- Permanently closes the end of a drilled air gallery in the aluminium body of a small pneumatic unit.
- Seat: 2.5 mm H7, 3.3 mm deep from the outer face. The gallery goes on below at 2.3 mm.
- It must not stand out of the face.
- Pressure: 0.7 MPa in use, 1.05 MPa at proof, which pushes it out with about 5 N.
- Never removed. Liquid sealant may be used.
- Two per unit, 4,000 a year.

With only 5 N to hold and no need to come out again, a pressed pin beats a thread. It is turned and parted from 6061 bar: aluminium in aluminium keeps its grip as the unit warms.

The diameter is 2.52 mm, held within +0.002 and -0.005. In an H7 seat that gives 0.005 to 0.022 mm of interference, so it always grips. Sealant fills what turning marks leave open.

At 3 mm long it sits 0.3 mm below the face when its end is level with the step. That end is 2.32 mm across and overlaps the 2.3 mm gallery by only 0.01 mm a side, too little to stop it, so the depth is set by the punch: a 2.3 mm nose, 0.3 mm long, with a shoulder that lands on the face. The leading end tapers by 0.1 mm a side over 0.4 mm, so it starts straight and doesn't shave the seat.

The model, in CadQuery:

```python
"""Gallery plug. Its tapered end, on z = 0, goes in first; z runs out toward the body's outer face."""

import cadquery as cq

PEG_LEAD, PEG_TAPER = 0.4, 0.1  # lead of pressed pins and plugs
PRESS = 0.02
PLUG_D = 2.5
PLUG_L = 3

d = PLUG_D + PRESS
length = PLUG_L

result = (
    cq.Workplane("XZ")
    .polyline([(0, 0), (d / 2 - PEG_TAPER, 0), (d / 2, PEG_LEAD), (d / 2, length), (0, length)])
    .close()
    .revolve(360, (0, 0, 0), (0, 1, 0))
)
```
